A magnifier's head hangs on this part, which rolls in a clamped nylon bearing at one end and lets the head swing sideways at the other. Measure x along it from the bearing's M6 clamp bolt, which crosses 8 mm to one side of its axis. The bearing is 30 mm wide and grips with two wedge-shaped inner ribs at x = ±12.75; they have a 60 degree angle and are 2.3 mm wide at their tips, at 5.6 mm radius. A 4 by 16 mm spring pin at x = -18 must limit the roll. At x = 58 an M6 screw joins the head, between bosses 11.2 mm apart with a 1.6 mm washer on each side; the slot there admits 15.2 mm of width. The head weighs 12 N, centred 128 mm beyond that screw, and a hand adds 10 N at 208 mm. It must not pull out of the bearing. Indoor use, 20,000 a year.

Nearly everything here is round, so I turn it from 15 mm free-cutting steel bar, which passes the head's slot without further work on the outside.

Two vee grooves take the bearing's ribs. Their root is 10.6 mm in diameter and 2 mm wide, so the ribs' tips stay 0.3 mm clear and the load sits on the flanks. Between them the bar is turned down to 9.5 mm over 18 mm. The clamp bolt lies in this waist with at least 0.25 mm to spare, and with the grooves it keeps the spindle from pulling out.

The waist also sees the highest stress. Weight and hand bend it with 4.6 N m, or 4,600 / 84 = 55 MPa, which is low for this steel.

At the head's end two milled flats leave 8 mm, which fits between the washers, with a 6.2 mm hole. A 4 mm cross hole takes the stop pin. The ends are chamfered and the part is zinc plated.

The model, in CadQuery:

```python
"""Spindle."""

from math import radians, tan
import cadquery as cq

SPINDLE_D = 15
SPINDLE_L = 58
SPINDLE_TAIL = 22
WAIST_D = 9.5
WAIST_L = 18
VEE_X = 12.75
VEE_D = 10.6
VEE_ROOT = 2
VEE_ANGLE = 60
EYE_T, EYE_FRONT, EYE_FLAT, EYE_HOLE = 8, 8, 13, 6.2
STOP_PIN_D = 4
STOP_PIN_X = -18


def vee_half(radius):
    """Half the width of a vee groove."""
    return VEE_ROOT / 2 + (radius - VEE_D / 2) * tan(radians(VEE_ANGLE / 2))


def journal(play=0):
    """The spindle as turned, or its seat, which stands off it everywhere but on the flanks of the vees."""
    r, root = SPINDLE_D / 2 + play, VEE_D / 2 + play
    waist = WAIST_L / 2 - play
    end = SPINDLE_L + EYE_FRONT
    grooves = [
        (-VEE_X - vee_half(r), r),
        (-VEE_X - vee_half(root), root),
        (-VEE_X + vee_half(root), root),
        (-VEE_X + vee_half(r), r),
        (-waist, r),
        (-waist, WAIST_D / 2 + play),
    ]
    profile = [
        (-SPINDLE_TAIL, 0),
        (-SPINDLE_TAIL, r - 1),
        (-SPINDLE_TAIL + 1, r),
        *grooves,
        *[(-x, y) for x, y in reversed(grooves)],
        (end - 1, r),
        (end, r - 1),
        (end, 0),
    ]
    return cq.Workplane("XY").polyline(profile).close().revolve(360, (0, 0, 0), (1, 0, 0))


flats = (
    cq.Workplane("XY")
    .pushPoints([(SPINDLE_L - EYE_FLAT, s * EYE_T) for s in (1, -1)])
    .box(2 * EYE_FLAT, EYE_T, SPINDLE_D, centered=(False, True, True))
)
spindle = journal().cut(flats)
for x, d in ((SPINDLE_L, EYE_HOLE), (STOP_PIN_X, STOP_PIN_D)):
    spindle = spindle.cut(
        cq.Workplane("XZ").center(x, 0).circle(d / 2).extrude(SPINDLE_D, both=True)
    )

result = spindle
```
